- Long side of a parallelogram that keeps a robot's wrist level while its upper arm swings. Datum: lower pivot (0, 0), upper pivot (148, 0) mm.
- Lower pivot: an M3 screw clamps a journal against the rod.
- Upper pivot: a pressed plain bush, 8 mm outside, turns on the next link's journal.
- The distance between pivots must match the upper arm's, or the wrist tilts.
- Obstacle: a 20 mm disc on the elbow lies in the rod's own plane. At the end of the swing its centre comes to (108.5, 14.4).
- Force: up to 8 N, push or pull.
- Used indoors; 1,000 a year.

A straight rod fails here. The disc's edge comes within 14.4 - 10 = 4.4 mm of the line between the pivots, and half of a 10 mm wide rod needs 5 mm. So the middle of the rod is set 9 mm to the other side, between knees 18 mm from each pivot, with bends of 30 mm radius along its centre line. The disc now clears it by 8.4 mm.

The set costs little: 8 N x 9 mm = 72 N mm of bending on a 10 x 2 mm section, about 2 MPa.

Laser cutting makes the cranked shape as easily as a straight one. The rod is 2 mm aluminium 5052, tumbled and anodised black. Both ends have a 7.5 mm radius. The upper one is reamed to 8 mm for its bush and masked, and the lower one has a 3.2 mm hole, close on the screw, to keep the length true.

The part in CadQuery (millimetres):

```python
"""Levelling rod."""

import math

import cadquery as cq

T = 2  # every plate
M3_PIVOT_HOLE = 3.2  # close clearance: it sets the links' lengths
BUSH_D = 8
UPPER_L = 148
EYE_R = 7.5
LEVEL_SET, LEVEL_W, LEVEL_KNEE = 9, 10, 18
BEND_R = 30  # on the bar's centreline

slope = math.atan2(LEVEL_SET, LEVEL_KNEE)
half_w = LEVEL_W / 2
end_x, end_y = half_w * math.sin(slope), half_w * math.cos(slope)
mitre = half_w * math.tan(slope / 2)

bar = (
    cq.Workplane("XY")
    .polyline([
        (end_x, end_y),
        (LEVEL_KNEE + mitre, -LEVEL_SET + half_w),
        (UPPER_L - LEVEL_KNEE - mitre, -LEVEL_SET + half_w),
        (UPPER_L - end_x, end_y),
        (UPPER_L + end_x, -end_y),
        (UPPER_L - LEVEL_KNEE + mitre, -LEVEL_SET - half_w),
        (LEVEL_KNEE - mitre, -LEVEL_SET - half_w),
        (-end_x, -end_y),
    ])
    .close()
    .extrude(T)
)

# the inner and outer sides of each bend share one centre
bar = (
    bar.edges("|Z")
    .edges(cq.selectors.BoxSelector((LEVEL_KNEE, -LEVEL_SET, -1), (UPPER_L - LEVEL_KNEE, 0, T + 1)))
    .fillet(BEND_R - half_w)
)
bar = bar.edges("|Z").edges("<Y").fillet(BEND_R + half_w)

eyes = cq.Workplane("XY").pushPoints([(0, 0), (UPPER_L, 0)]).circle(EYE_R).extrude(T)

rod = (
    bar.union(eyes)
    .faces(">Z")
    .workplane(origin=(0, 0, T))
    .hole(M3_PIVOT_HOLE)
    .moveTo(UPPER_L, 0)
    .hole(BUSH_D)
)

result = rod
```
